Design the rigid wheel for a small indoor robot; its rubber tyre comes separately. Take the gearbox cover's face as z = 0, outward positive.
- Axle end: steel, 2.5 mm, knurled, from z 3.1 to 8.0. The wheel must hold on it by itself.
- The cover's 6 mm bush reaches z 2.9. A screw head, 13 from the axle, reaches z 1.7, and a screwdriver must get to it with the wheel fitted.
- Tyre: 6.4 wide, mid-plane at z 3.9, bore radius 16.9 as moulded, tread radius 20. Inside is a groove for a rib 1.6 wide and 0.8 high, crossed by eight lugs 2.8 wide.
- Loads: 65 N down when someone leans on the robot; 0.18 N m of torque either way.
- Dry household floors. Each robot has two: 100,000 a year.

Torque must pass from a thin axle to a stretched tyre without either slipping. The hub is therefore long for its size: 4.9 mm of bore at 2.48 mm, pressed on the knurl. ABS is tough enough to let the crests bite, and a plain two-part injection mould forms the whole wheel.

The rim's radius is 17.2 mm, so the tyre sits stretched by 0.3. A rib 0.8 mm high keeps it from walking off sideways, and eight 3 mm notches in the rib take its lugs, so it cannot creep round.

The web is 1.6 mm thick in the middle plane. Its inner side is dished and clears the bush by 0.2 mm; the hub rises on the outer side, where six ribs of 1.1 mm stiffen the web against the 65 N. Six holes of 4.2 mm at a radius of 13 let a driver through to the cover's screw: turn the wheel until one lines up. The gate sits on the rib, under the tyre.

The part in CadQuery (millimetres):

```python
"""Wheel. Its middle plane is z = 0; the dished side, -z, takes the gear cover's bush."""

import cadquery as cq

TYRE_W = 6.4
CASE_SCREWS = [-13, 46.6]
AXLE_END_D = 2.5
HUB_L = 4.9
PRESS = 0.02
RIM_R, RIM_T, RIM_RIB = 17.2, 1.5, (0.8, 1.6)
LUG_COUNT = 8
LUG_W = 3


def bore(d, z0, z1, lead=0.2):
    """A through hole with a lead-in at each end."""
    return (
        cq.Workplane("XZ")
        .polyline([(0, z0), (d / 2 + lead, z0), (d / 2, z0 + lead), (d / 2, z1 - lead), (d / 2 + lead, z1), (0, z1)])
        .close()
        .revolve(360, (0, 0, 0), (0, 1, 0))
    )


half, (rib_h, rib_w), lean = TYRE_W / 2 - 0.1, RIM_RIB, 0.04
hub, inner = -rib_w / 2, RIM_R - RIM_T
wheel = (
    cq.Workplane("XZ")
    .polyline([
        (0, hub), (inner - lean, -rib_w / 2), (inner, -half), (RIM_R - lean, -half), (RIM_R, -rib_w / 2), (RIM_R + rib_h, -rib_w / 2),
        (RIM_R + rib_h, rib_w / 2), (RIM_R, rib_w / 2), (RIM_R - lean, half), (inner, half), (inner - lean, rib_w / 2), (2.9, rib_w / 2), (2.85, hub + HUB_L), (0, hub + HUB_L),
    ])
    .close()
    .revolve(360, (0, 0, 0), (0, 1, 0))
)
spokes = (
    cq.Workplane("XY", origin=(0, 0, rib_w / 2))
    .polarArray((inner + 3) / 2, 0, 360, 6)
    .rect(inner - 2, 1.1)
    .extrude(half - rib_w / 2 - 0.4)
)
wheel = wheel.union(spokes).cut(bore(AXLE_END_D - PRESS, hub, hub + HUB_L, 0.3))

lugs = (
    cq.Workplane("XY", origin=(0, 0, -rib_w / 2))
    .polarArray(RIM_R + rib_h, 180 / LUG_COUNT, 360, LUG_COUNT)
    .rect(2 * rib_h, LUG_W)
    .extrude(rib_w)
)
driver_holes = (  # a driver reaches the gear cover's front screw through these
    cq.Workplane("XY", origin=(0, 0, -rib_w / 2))
    .polarArray(-CASE_SCREWS[0], 30, 360, 6)
    .circle(2.1)
    .extrude(rib_w)
)

result = wheel.cut(lugs).cut(driver_holes)
```
